- Closes a power module, guides its terminals and stops three M5 nuts turning at 3 N m.
- Datum: x, y from the module's centre; z from the heat sink.
- Housing: seam at z 20.3, stepping to 22.6 beyond x 29.2; outline 67.7 × 20.7 mm; mouth 15.8 mm wide. Wet epoxy stands at z 19 when the lid lands.
- Copper straps 10 × 1 mm pass through upright at x 24.5 (y 6.1), 4.5 and −15.5 (y −6.1), up to 1 mm astray. Later they fold over the nuts (8 mm across flats, 4.7 high), undersides at z 29.
- Screw tips reach z 20.2 and must stay shut off from the interior.
- Blades 2.8 × 0.8 mm, wide along x, at x −30.5, y 2.95 and 6.85; free above z 24.
- Surface path between straps: 13 mm.
- UL 94 V-0; 100,000 a year.

A V-0 glass-filled PBT, injection moulded with a straight pull, suits the shape: everything is cored from below or above, with 0.5° draft and outer walls of 1.6 to 1.8 mm.

Each nut sits in an 8.1 mm hexagon over a blind 5.6 mm well with its floor at z 19, 1.2 mm below the screw tip. The wells and three cross ribs dip into the epoxy, which fixes the lid and takes the torque: 3 N m over 40 mm is 75 N on the outer wells.

Strap slots are 10.9 × 1.4 mm with 35° funnels beneath, wide enough to catch a strap 1 mm astray. Across its thickness the strap then gives. Along x it is stiff and the slot leaves it 0.45 mm at each end, so a strap 1 mm astray that way binds: the lid alone misses this need by 0.55 mm. Longer slots are no cure. Two straps each 1 mm towards the other would leave a surface path of only 12.5 mm, and the M5 screw would not enter the folded strap, whose eye is 5.5 mm wide and leaves it 0.25 mm a side. The terminals' designer is therefore asked for a soldering jig that keeps the straps within 0.2 mm along x. That leaves 0.25 mm free at each end of the slot and 0.05 mm beside the screw. The tab slots have funnels too, under a deck lowered to z 24.

The roof is at z 26.8. A groove 1.6 mm deep between terminals and a 1.4 mm collar round each strap bring the surface path to about 14.5 mm. Leave out either one and it falls below 13 mm.

The model, in CadQuery:

```python
"""Lid."""

from math import cos, radians, tan
import cadquery as cq

DRAFT = 0.5
PLAY, STACK_PLAY = 0.1, 0.3  # at one moulded face; where several tolerances add up


def drafted(size, rise):
    """The size across two drafted faces, so much higher up."""
    return size - 2 * rise * tan(radians(DRAFT))


CASE_W = 21
HOLE_PITCH = 80
ROOT_R = 0.4  # inside corners of the mouldings
PLATE_PROUD = 0.5
TOWER_L = 68
SEAT_Z = 5.7
SIDE_EDGE_R = 0.3
SEAM_Z, KEY_Z, KEY_X, KEY_LEAN = 20.3, 22.6, 29.2, 0.6
ROOM_L = 64.6
ROOM_R = 0.8
MOUTH_W = 15.8
SHELF_L = 4.4
POLE_PITCH, POLE_FROM_HOLE = 20, 15.5
POLE_X = [HOLE_PITCH / 2 - POLE_FROM_HOLE - i * POLE_PITCH for i in range(3)]
POLES = [(x, 0) for x in POLE_X]
BETWEEN_X = [x - POLE_PITCH / 2 for x in POLE_X[:2]]
STRAP_W = 10
STRAP_T = 1
STRAP_BEND_R = 1.2
STRAP_TOP_Z = 30
STRAP_Y = -6.1
STRAPS = [(x, side * STRAP_Y) for x, side in zip(POLE_X, (-1, 1, 1))]
NUT_AF, NUT_H = 8, 4.7
LID_Z, DECK_Z, DECK_X, LID_EDGE_R = 26.8, 24, -27.4, 0.4
GROOVE_W, GROOVE_DEPTH, GROOVE_ANGLE = 3.6, 1.6, 65
FENCE_T, FENCE_Z, FENCE_R = 2, 28.2, 0.8
LID_WALL = 1.8
LID_L, LID_W = drafted(TOWER_L, SEAM_Z - SEAT_Z), drafted(CASE_W, SEAM_Z - PLATE_PROUD)
ROOF_Z = LID_Z - LID_WALL
PLINTH_L, PLINTH_W, PLINTH_Z = 13.4, 10.8, STRAP_TOP_Z - STRAP_T  # terminal seats
POCKET_AF, POCKET_Z = NUT_AF + PLAY, PLINTH_Z - NUT_H - PLAY
WELL_D, WELL_Z, CUP_WALL = 5.6, 19, 1.3  # room for the screw's tip
COLLAR_W, COLLAR_Z = 16, 28.2  # gives 14 mm of creepage over the lid between straps
SLOT_PLAY, SLOT_END_PLAY = 0.2, 0.45  # a strap gives across its thickness only
SLOT_L, SLOT_W = STRAP_W + 2 * SLOT_END_PLAY, STRAP_T + 2 * SLOT_PLAY
FUNNEL_ANGLE, TAB_FUNNEL_W = 35, 2.4  # lead straps and tabs into their slots
RIB_X, RIB_T, RIB_Z, RIB_LEAD = -23.5, 1.2, 17.5, 0.6  # ribs that locate the lid and set in the epoxy
RIBS = [(x, 0) for x in (RIB_X, *BETWEEN_X)]
TAB_W = 2.8
TAB_T = 0.8
TAB_FROM_POLE, GATE_TAB_Y, CATHODE_TAB_Y = 15, 6.85, 2.95
TAB_X = POLE_X[2] - TAB_FROM_POLE
TAB_SLOTS = [(TAB_X, GATE_TAB_Y), (TAB_X, CATHODE_TAB_Y)]


def level(z):
    """A horizontal workplane at this height."""
    return cq.Workplane("XY", origin=(0, 0, z))


def across_corners(flats):
    """The size of a hexagon over its corners, from that across its flats."""
    return flats / cos(radians(30))


def lid_notches():
    """Side view of the two creepage grooves and the step down to the control deck."""
    notches = cq.Workplane("XZ")
    foot = GROOVE_W / 2 - GROOVE_DEPTH / tan(radians(GROOVE_ANGLE))
    for x in BETWEEN_X:
        notches = notches.polyline(
            [
                (x - GROOVE_W / 2, LID_Z),
                (x - foot, LID_Z - GROOVE_DEPTH),
                (x + foot, LID_Z - GROOVE_DEPTH),
                (x + GROOVE_W / 2, LID_Z),
            ]
        ).close()
    lean = (LID_Z - DECK_Z) * tan(radians(2 * DRAFT))
    return notches.polyline(
        [
            (DECK_X - POLE_PITCH, LID_Z),
            (DECK_X - POLE_PITCH + lean, DECK_Z),
            (DECK_X - lean, DECK_Z),
            (DECK_X, LID_Z),
        ]
    ).close()


def lid_hollow():
    """The room under the lid's even wall."""
    room = cq.Sketch().rect(ROOM_L, LID_W - 2 * LID_WALL).vertices().fillet(ROOM_R)
    return (
        level(SEAM_Z)
        .placeSketch(room)
        .extrude(ROOF_Z - SEAM_Z, taper=DRAFT)
        .faces(">Z")
        .edges()
        .fillet(ROOT_R)
        .cut(lid_notches().offset2D(LID_WALL).extrude(CASE_W, both=True))
    )


lid = (
    level(SEAM_Z)
    .rect(LID_L, LID_W)
    .extrude(LID_Z - SEAM_Z, taper=DRAFT)
    .cut(lid_notches().extrude(CASE_W, both=True))
)
lid = lid.edges("|Y and (not <Z)").fillet(LID_EDGE_R)
lid = lid.faces("<Y or >Y").edges("not <Z").fillet(SIDE_EDGE_R)

# Step of the seam
lid = lid.cut(
    cq.Workplane("XZ")
    .polyline([(KEY_X, SEAM_Z), (LID_L, SEAM_Z), (LID_L, KEY_Z), (KEY_X + KEY_LEAN, KEY_Z)])
    .close()
    .extrude(CASE_W, both=True)
)
lid = lid.cut(lid_hollow())

# Fence beside the tabs
lid = lid.union(
    level(DECK_Z)
    .moveTo(LID_EDGE_R + PLAY - LID_L / 2, 0)
    .rect(LID_L / 2 + DECK_X, FENCE_T, centered=(False, True))
    .extrude(FENCE_Z - DECK_Z, taper=DRAFT)
)
lid = lid.faces(">Z").edges().fillet(FENCE_R)

# Terminal seats
lid = lid.union(
    level(LID_Z).pushPoints(POLES).rect(PLINTH_L, PLINTH_W).extrude(PLINTH_Z - LID_Z, taper=DRAFT)
)
lid = lid.faces(">Z").edges("|X").fillet(STRAP_BEND_R - SLOT_PLAY)
lid = lid.union(
    level(LID_Z).pushPoints(POLES).rect(PLINTH_L, COLLAR_W).extrude(COLLAR_Z - LID_Z, taper=DRAFT)
)

# Slots for straps and tabs, with funnels from below
lid = lid.cut(
    level(COLLAR_Z)
    .pushPoints(STRAPS)
    .rect(drafted(SLOT_L, LID_Z - COLLAR_Z), drafted(SLOT_W, LID_Z - COLLAR_Z))
    .extrude(LID_Z - COLLAR_Z, taper=DRAFT)
)
flare = 2 * LID_WALL * tan(radians(FUNNEL_ANGLE))
lid = lid.cut(
    level(ROOF_Z)
    .pushPoints(STRAPS)
    .rect(SLOT_L + flare, SLOT_W + flare)
    .extrude(LID_WALL, taper=FUNNEL_ANGLE)
)
lid = lid.cut(
    level(DECK_Z - LID_WALL)
    .pushPoints(TAB_SLOTS)
    .rect(TAB_W + 2 * STACK_PLAY, TAB_T + 2 * STACK_PLAY)
    .extrude(LID_WALL)
)
tab_funnels = cq.Workplane("YZ", origin=(TAB_X, 0, 0))
throat = TAB_FUNNEL_W / 2 - LID_WALL / 2 * tan(radians(FUNNEL_ANGLE))
for _, y in TAB_SLOTS:
    tab_funnels = tab_funnels.polyline(
        [
            (y - TAB_FUNNEL_W / 2, DECK_Z - LID_WALL),
            (y + TAB_FUNNEL_W / 2, DECK_Z - LID_WALL),
            (y + throat, DECK_Z - LID_WALL / 2),
            (y - throat, DECK_Z - LID_WALL / 2),
        ]
    ).close()
lid = lid.cut(tab_funnels.extrude(TAB_W / 2 + STACK_PLAY, both=True))

# Closed cups for nut and screw
CUP_AF = POCKET_AF + 2 * CUP_WALL
lid = lid.union(
    level(LID_Z)
    .pushPoints(POLES)
    .polygon(6, across_corners(CUP_AF))
    .extrude(POCKET_Z - LID_Z, taper=DRAFT)
)
lid = lid.union(
    level(POCKET_Z)
    .pushPoints(POLES)
    .polygon(6, across_corners(drafted(CUP_AF, LID_Z - POCKET_Z)))
    .extrude(-CUP_WALL, taper=FUNNEL_ANGLE)
)
lid = lid.union(
    level(POCKET_Z - CUP_WALL)
    .pushPoints(POLES)
    .circle(WELL_D / 2 + CUP_WALL)
    .extrude(WELL_Z - POCKET_Z, taper=DRAFT)
)
lid = lid.cut(
    level(PLINTH_Z)
    .pushPoints(POLES)
    .polygon(6, across_corners(drafted(POCKET_AF, POCKET_Z - PLINTH_Z)))
    .extrude(POCKET_Z - PLINTH_Z, taper=DRAFT)
)
lid = lid.cut(
    level(POCKET_Z)
    .pushPoints(POLES)
    .circle(drafted(WELL_D, WELL_Z - POCKET_Z) / 2)
    .extrude(WELL_Z - POCKET_Z, taper=DRAFT)
)

# Ribs that stand in the housing's mouth, tied to the walls above the seam
lid = lid.union(
    level(SEAM_Z)
    .pushPoints(RIBS)
    .rect(drafted(RIB_T, RIB_Z - SEAM_Z), drafted(MOUTH_W - PLAY, RIB_Z - SEAM_Z))
    .extrude(RIB_Z - SEAM_Z, taper=DRAFT)
)
lid = lid.union(
    level(ROOF_Z)
    .pushPoints(RIBS)
    .rect(drafted(RIB_T, RIB_Z - ROOF_Z), drafted(LID_W - LID_WALL, SEAM_Z - ROOF_Z))
    .extrude(SEAM_Z - ROOF_Z, taper=DRAFT)
)
shelf_rise = DECK_Z - LID_WALL - RIB_Z
lid = lid.union(
    level(DECK_Z - LID_WALL)
    .center(STACK_PLAY - ROOM_L / 2 + SHELF_L / 2, 0)
    .rect(drafted(SHELF_L, -shelf_rise), drafted(RIB_T, -shelf_rise))
    .extrude(-shelf_rise, taper=DRAFT)
)
lid = (
    lid.faces("<Z")
    .edges()
    .filter(lambda e: e.Length() < RIB_T + PLAY)
    .chamfer(RIB_LEAD)
)

result = lid
```
